We need the corner piece that turns a robot's elbow joint output into its forearm, at a right angle, with the wires passing inside.

Datum: the point where joint axis and forearm axis cross.
- Joint flange: its face lies 45.5 mm from the forearm axis. Its Ø108.86 spigot enters 6 mm, with a 1 mm O-ring at the mouth. Twelve M4 screws on Ø98, from 15° in steps of 30°, reach 6.7 mm past the face.
- An M2.5 locating screw enters radially, opposite the forearm, 2.75 mm from the face.
- Forearm tube: Ø72, bore 67 for 25 mm, starting 80 mm from the joint axis. A 3.05 mm keyway inside its end, 4.5 mm long and to radius 35, faces away from the flange.
- A trim ring, bore 67 and 4 mm wide, sits against the tube's end.
- Peak bending 294 N·m.
- 1,500 a year.

A hollow corner with a screw ring on one side and a spigot on the other would be a lot of milling from solid. At 1,500 a year I die cast it in A380 and machine only the two interfaces.

The body is a Ø114 drum with a domed back and a 4 mm roof. One core leaves through the flange opening and another through the neck; both have draft, and they meet inside to make the wire way. The twelve screw bosses run up the drum wall as ribs, so the flange core still draws straight out.

The Ø74 neck ends at 76 mm. Beyond it a Ø66.9 spigot carries the trim ring and 24 mm of bonded tube. Where the tube starts, the spigot's bore is Ø61.16, so 294 N·m gives 294,000 / 8,860 = 33 MPa, before any notch effect. A 3 mm dowel stands 1 mm proud there and sets the tube's angle.

CAD program (CadQuery, mm):

```python
"""Elbow."""

import math
import cadquery as cq

SHOULDER_OFFSET = 140.5  # axis 1 to the upper arm
ELBOW_OFFSET = 121.5  # upper arm back to the forearm
DRAFT = 1
SLOPE = math.tan(math.radians(DRAFT))
STOCK = 0.4  # on machined faces of die castings
BOND = 0.1  # on the diameter of a bonded tube joint
LEAD_IN = 0.5
PITCH = 0.7
CAPTIVE_WASHER = 0.8  # thickness
PORT_MOUTH = 1.1
PORT_RIBS = 12
LOCATOR_D = 2.5

PORT_D, PORT_RIM = 114, 70.5
RECESS, SPIGOT_D, FLANGE_T = 6, 109, 10.5
COUPLING_D, COUPLING_LENGTH, COUPLING_CIRCLE, COUPLING_ANGLE = 4, 18, 98, 15
FACE_Z = PORT_RIM - RECESS - SHOULDER_OFFSET
LOCATOR_Z = (RECESS - LEAD_IN) / 2

DOWEL = 3
FORE_DOWEL = 6
FORE_DOWEL_AT = 2.5
FORE_DOWEL_TOP = 34.5
FORE_SPIGOT = 67
FORE_LAP = 24
ELBOW_NECK_D, ELBOW_NECK = 74, 76
TRIM_W = 4
ELBOW_FACE = -ELBOW_OFFSET - FACE_Z
ELBOW_RIM = ELBOW_FACE - RECESS
ELBOW_BACK, ELBOW_ROUND, ELBOW_WALL, ELBOW_BORE = 48, 28, 4, 60


def turned(points):
    """A turned piece from its half section (r, z), revolved about Z."""
    return cq.Workplane("XZ").polyline(points).close().revolve(360, (0, 0, 0), (0, 1, 0))


def tapping(engaged):
    """Depth of thread and of tap drill for a screw that enters so far."""
    return engaged + 1.6 * PITCH, engaged + 3.2 * PITCH


def elbow_skin():
    """A domed drum on the elbow's flange with a neck along x for the forearm."""
    drum = (
        turned([(0, ELBOW_RIM), (PORT_D / 2, ELBOW_RIM), (PORT_D / 2, ELBOW_BACK - 1), (0, ELBOW_BACK)])
        .edges("%CIRCLE").edges(">Z").fillet(ELBOW_ROUND)
        .rotate((0, 0, 0), (0, 0, 1), 180)
    )
    neck = (
        cq.Workplane(cq.Plane((0, 0, 0), (0, 0, -1), (1, 0, 0)))
        .circle(ELBOW_NECK_D / 2).extrude(ELBOW_NECK)
    )
    skin = drum.union(neck)
    skin = skin.edges().filter(lambda e: e.geomType() == "BSPLINE").fillet(4)
    spigot = (
        cq.Workplane("YZ", origin=(ELBOW_NECK, 0, 0))
        .circle((FORE_SPIGOT - BOND) / 2).extrude(FORE_LAP + TRIM_W)
        .edges(">X").chamfer(LEAD_IN)
    )
    return skin.union(spigot)


def elbow_rooms():
    """What the drum's slide and the neck's slide leave hollow"""
    face, inside, roof = ELBOW_FACE - STOCK, SPIGOT_D - 2.4, ELBOW_BACK - ELBOW_WALL
    drum = (
        turned([(0, face), (inside / 2, face), (inside / 2 - SLOPE * (roof - face), roof), (0, roof)])
        .edges("%CIRCLE").edges(">Z").fillet(ELBOW_ROUND - ELBOW_WALL)
    )
    # screw bosses, which run up the wall as ribs
    ribs = (
        cq.Workplane("XY", origin=(0, 0, face))
        .polarArray(COUPLING_CIRCLE / 2 + 5, COUPLING_ANGLE, 360, PORT_RIBS)
        .slot2D(10 + 2 * COUPLING_D, 2 * COUPLING_D)
        .extrude(roof - face, taper=-0.6 * DRAFT)
    )
    end = ELBOW_NECK + TRIM_W + FORE_LAP
    neck = (
        cq.Workplane(cq.Plane((end, 0, 0), (0, 0, 1), (-1, 0, 0)))
        .circle(ELBOW_BORE / 2 + 1).extrude(end - 30, taper=DRAFT)
    )
    return drum.cut(ribs), neck


elbow = elbow_skin()
for room in elbow_rooms():
    elbow = elbow.cut(room)

# What is machined out of the port: pilot bore, coupling threads, the locating screw's thread
pilot = turned([
    (0, ELBOW_FACE),
    (SPIGOT_D / 2, ELBOW_FACE),
    (SPIGOT_D / 2, ELBOW_RIM + PORT_MOUTH),
    (SPIGOT_D / 2 + PORT_MOUTH + LEAD_IN, ELBOW_RIM - LEAD_IN),
    (0, ELBOW_RIM - LEAD_IN),
])
elbow = elbow.cut(pilot)

thread, hole = tapping(COUPLING_LENGTH - FLANGE_T - CAPTIVE_WASHER)
for d, depth in ((COUPLING_D, thread), (COUPLING_D - PITCH, hole)):
    elbow = elbow.cut(
        cq.Workplane("XY", origin=(0, 0, ELBOW_FACE))
        .polarArray(COUPLING_CIRCLE / 2, COUPLING_ANGLE, 360, 12)
        .circle(d / 2).extrude(depth)
    )

locator = (
    cq.Workplane("YZ", origin=(1 - SPIGOT_D / 2, 0, ELBOW_FACE - LOCATOR_Z))
    .circle(LOCATOR_D / 2).extrude(-10)
)
dowel = (
    cq.Workplane("XY", origin=(ELBOW_NECK + TRIM_W + FORE_DOWEL_AT, 0, FORE_DOWEL_TOP))
    .circle(DOWEL / 2).extrude(-FORE_DOWEL)
)

result = elbow.cut(locator).cut(dowel)
```
